Two lifts share one vertical rail in a laboratory instrument. Design the upright behind it.

Datum: middle of the foot; x to the right, z up, in mm.

- Foot: M5 screws from below at x = -36, 0, 36; 4 mm dowels at x = ±18.
- Gussets against both sides at x = ±50: M4 at z = 22 and 42, 1 forward of mid-thickness.
- Rail on the front: seven M3 at x = 0, from z = 76.5, pitch 40.
- Top plate at z = 335: M4 at x = -30, 0, 30.
- Front sensors: M3 at x = 22.5 and 41.5, z = 328, and x = -41.5 and -22.5, z = 227. Their plugs need 12 mm holes at (27.5, 314) and (-27.5, 241).
- Front stop: M4 at (46, 232.5).
- Cable clips behind: M4 at (-30, 305) and (-32.5, 209).
- A lift pushes with up to 105 N, 132 in front of the front face; its screw is 28 in front.
- 500 a year.

Stiffness and a flat face for the rail matter more than strength. A plain plate of 6061, 100 x 12 x 335 mm, gives both. It is milled, so the rail's face, the foot and the dowel holes are square to each other, and then anodised black.

The gussets and the top plate fix the width and height; the thickness is free. At 12 mm, an M5 thread in the foot keeps 3.5 mm of metal on either side, and a dowel 4 mm.

A stalled lift bends the plate with 105 N x 104 mm = 10.9 N m, the lever being from its screw to the load. Through a plug hole and a rail screw about 86 mm of width remains, so the stress is 10,900 / (86 x 12²/6) = 5 MPa.

The foot's threads are 12 mm deep and its dowel holes 10 mm. The holes for rail, sensors, stop and clips go right through, which keeps the drilling simple.

CAD program (build123d, mm):

```python
"""Column. The middle of its foot lies at (0, 318, 34); x points right, y backward and z up."""

import math
from build123d import *

STATION_TURN = 28  # the working station, left of straight back
SKIN = 4  # wall of the mouldings
FOOT_H = 20
FLOOR_Z = FOOT_H + SKIN
LCD_POST = 25
CHASSIS_T = 10
BED_Z = FLOOR_Z + CHASSIS_T
PULLEY_Z = 88
CHECK_R = 76
CHECK_T = 1
CHECK_BEARINGS = (163, 208)
SENSOR_HOLES = 19
HEAD_RANGE, HOLDER_RANGE = (-68, 82), (-1, 109)
COLUMN_HALF, COLUMN_Y, COLUMN_T, COLUMN_TOP = 50, 312, 12, 369
COLUMN_SCREWS, COLUMN_DOWELS, CROWN_SCREWS = (-36, 0, 36), (-18, 18), (-30, 0, 30)
TOP_BUFFER = 10
TOP_BUFFER_AT = (46, 305)
RAIL_Z = 93
RAIL_L = 275
RAIL_PITCH = 40
CARRIAGE_H = 36
SENSOR_WAY = 12  # holes in the column that a sensor's plug passes
YOKE_HALF = 41
YOKE_PLAY = 0.2
HEAD_CARRIAGE, HOLDER_CARRIAGE = (YOKE_HALF - YOKE_PLAY / 2, 236), (52, 108)  # half width, underside
FLAG_X = 32
FLAG_H = 12
PIVOT = (75, 297)
VANE_R = 25
VANE_PARKED = -45
HEATER_FLAG_AT = (-45, 147)
LEAD_CLIPS = [(-30, 339, 90), (-32.5, 243, 180)]
PITCH = {2.5: 0.45, 3: 0.5, 4: 0.7, 5: 0.8, 6: 1}
HEX_NUT = {2.5: (5, 2), 4: (7, 3.2)}  # ISO 4032: across flats, height
LOW, HIGH = (Align.CENTER, Align.CENTER, Align.MIN), (Align.CENTER, Align.CENTER, Align.MAX)
UP, DOWN, FRONT, BACK, LEFT, RIGHT = Rot(0, 0, 0), Rot(180, 0, 0), Rot(90, 0, 0), Rot(-90, 0, 0), Rot(0, -90, 0), Rot(0, 90, 0)
STATION = Rot(0, 0, STATION_TURN)


def polar(r, angle, about=(0, 0)):
    return about[0] + r * math.cos(math.radians(angle)), about[1] + r * math.sin(math.radians(angle))


def on(points, z, way=UP):
    return [Pos(x, y, z) * way for x, y in points]


def within(frames, places):
    return [frame * place for frame in (frames if isinstance(frames, list) else [frames]) for place in places]


def along(places, distance):
    return [place * Pos(0, 0, distance) for place in places]


def drill(places, d, depth):
    with Locations(*places):
        Cylinder(d / 2, depth, align=HIGH, mode=Mode.SUBTRACT)


def tap(places, m, depth):
    """A blind thread, with its core hole three pitches deeper."""
    drill(places, m, depth)
    drill(places, m - PITCH[m], depth + 3 * PITCH[m])


def dowel_hole(places, d, depth, point=118):
    """Reamed, and ending in the drill's point."""
    drill(places, d, depth)
    with Locations(*along(places, -depth)):
        Cone(0, d / 2, d / 2 / math.tan(math.radians(point / 2)), align=HIGH, mode=Mode.SUBTRACT)


COLUMN_MID = COLUMN_Y + COLUMN_T / 2
CARRIAGES = {"head": HEAD_CARRIAGE, "holder": HOLDER_CARRIAGE}
CARRIAGE_TOP = {name: z + CARRIAGE_H for name, (_, z) in CARRIAGES.items()}
SENSOR_BRACKETS = [Pos(*polar(CHECK_R + reach, a), BED_Z) * Rot(0, 0, a) for a, reach in zip(CHECK_BEARINGS, (8, 4))]
CHECK_H = PULLEY_Z - CHECK_T / 2 - BED_Z
COLUMN_FOOT, COLUMN_PINS = [(x, COLUMN_MID) for x in COLUMN_SCREWS], [(x, COLUMN_MID) for x in COLUMN_DOWELS]
GUSSET_TO_COLUMN = [(COLUMN_MID - 1, z) for z in (56, 76)]
RAIL_SCREWS = [Pos(0, COLUMN_Y, RAIL_Z + RAIL_L / 2 + k * RAIL_PITCH) * FRONT for k in range(-3, 4)]
CROWN_AT = [(x, COLUMN_MID) for x in CROWN_SCREWS]
SENSORS = {"station": SENSOR_BRACKETS[0] * Pos(0, 0, CHECK_H) * LEFT, "home": SENSOR_BRACKETS[1] * Pos(0, 0, CHECK_H) * LEFT,
           "head": STATION * Pos(FLAG_X, COLUMN_Y, CARRIAGE_TOP["head"] + HEAD_RANGE[1] + FLAG_H - 4) * FRONT * Rot(0, 0, 180),
           "holder": STATION * Pos(-FLAG_X, COLUMN_Y, CARRIAGE_TOP["holder"] + HOLDER_RANGE[1] + FLAG_H - 4) * FRONT,
           "heater": STATION * Pos(*HEATER_FLAG_AT, BED_Z) * Rot(0, 0, 180),
           "shield": STATION * Pos(*polar(VANE_R, VANE_PARKED, PIVOT), BED_Z + LCD_POST) * Rot(0, 0, VANE_PARKED + 180)}
SENSOR_EARS = {name: within(place, on([(-SENSOR_HOLES / 2, 0), (SENSOR_HOLES / 2, 0)], 0)) for name, place in SENSORS.items()}
SENSOR_WAYS = [place * Pos(4.5, 14, 0) for place in (SENSORS["head"], SENSORS["holder"])]  # their leads pass through the column
HOLDER_STOP = Pos(TOP_BUFFER_AT[0], COLUMN_Y, CARRIAGE_TOP["holder"] + HOLDER_RANGE[1] + TOP_BUFFER + HEX_NUT[4][0] / 2) * FRONT
LEAD_CLIP_AT = [Pos(x, COLUMN_Y + COLUMN_T, z) * BACK * Rot(0, 0, turn) for x, z, turn in LEAD_CLIPS]


def both_sides(points, half):
    """Places on a left and a right face, from (y, z)."""
    return [Pos(s * half, y, z) * way for s, way in ((-1, LEFT), (1, RIGHT)) for y, z in points]


with BuildPart() as column:
    with Locations((0, COLUMN_MID, BED_Z)):
        Box(2 * COLUMN_HALF, COLUMN_T, COLUMN_TOP - BED_Z, align=LOW)
    drill(RAIL_SCREWS + within(STATION.inverse(), SENSOR_EARS["head"] + SENSOR_EARS["holder"]), 3, COLUMN_T)
    drill(within(STATION.inverse(), SENSOR_WAYS), SENSOR_WAY, COLUMN_T)
    drill([*LEAD_CLIP_AT, HOLDER_STOP], 4, COLUMN_T)
    tap(on(COLUMN_FOOT, BED_Z, DOWN), 5, 12)
    dowel_hole(on(COLUMN_PINS, BED_Z, DOWN), 4.05, 10)
    tap(on(CROWN_AT, COLUMN_TOP) + both_sides(GUSSET_TO_COLUMN, COLUMN_HALF), 4, 8)

result = column.part
```
